An electric actuator's rear eye is bored 12 mm, but the cross rod it sits on is 9.95 mm. The eye must also stay in the middle of that rod. One part on each side of the eye does both jobs.

- Eye: 20 mm wide, plain bore.
- Stop faces of the neighbouring link: 35.5 mm to each side of the eye's centre. They turn relative to the actuator, so they must not be clamped.
- Sideways wander of the actuator: about 0.25 mm each way.
- Thrust through the eye: 1,800 N in use, 2,500 N at the actuator's limit.
- The actuator swings through 59 degrees in 30 s. The rod is free to turn with it.
- Open to rain.
- 50 pieces a year.

Filling the eye and keeping it central are one turned shape: a spigot in the eye and a longer barrel outside it. It is turned and reamed from 6061-T6 bar, which doesn't rust and is light.

The spigot is 11.95 mm across and is set with retaining compound, for which the 0.05 mm gap is right. At 9.5 mm long, two of them leave 1 mm between their tips, so neither stops the other from seating. The 10.1 mm bore slides onto the rod. Over both spigots the thrust gives 2,500 / (10.1 × 19) = 13 MPa.

The barrel is 14 mm across. Its step rests on the eye's face, and it runs 25.25 mm outward, ending 0.25 mm short of the stop face. That sets the wander without clamping the link. A 0.5 mm chamfer in the outer end of the bore helps the rod in.

The model, in build123d:

```python
"""Eye sleeve. Set in the actuator's rear eye with retaining compound, up to z = 0, which is the eye's face, 10 mm from its centre; +z points outward.
It centres the actuator between the stop faces of the neighbouring link, a channel 81 mm wide."""

from build123d import *

LEAD_IN = 0.5
CHANNEL_W = 81
SIDE_PLAY = 0.5
ROD_PLAY = 0.05
SLEEVE_BORE = 10.1
ROD_SLEEVE = (14, 5)
EYE_BORE, EYE_SLEEVE = 12, 14
EYE_D = 20


def turned(points):
    """Revolves a profile of (radius, z) about z."""
    revolve(Plane.XZ * Face(Wire.make_polygon(points)), Axis.Z)


c, bore_r, r, depth = LEAD_IN, SLEEVE_BORE / 2, (EYE_BORE - ROD_PLAY) / 2, EYE_D / 2 - 0.5
end = (CHANNEL_W - EYE_D - SIDE_PLAY) / 2 - ROD_SLEEVE[1]
with BuildPart() as sleeve:
    turned([(bore_r, -depth), (r - 0.3, -depth), (r, 0.3 - depth), (r, 0), (EYE_SLEEVE / 2, 0), (EYE_SLEEVE / 2, end), (bore_r + c, end), (bore_r, end - c)])

result = sleeve.part
```
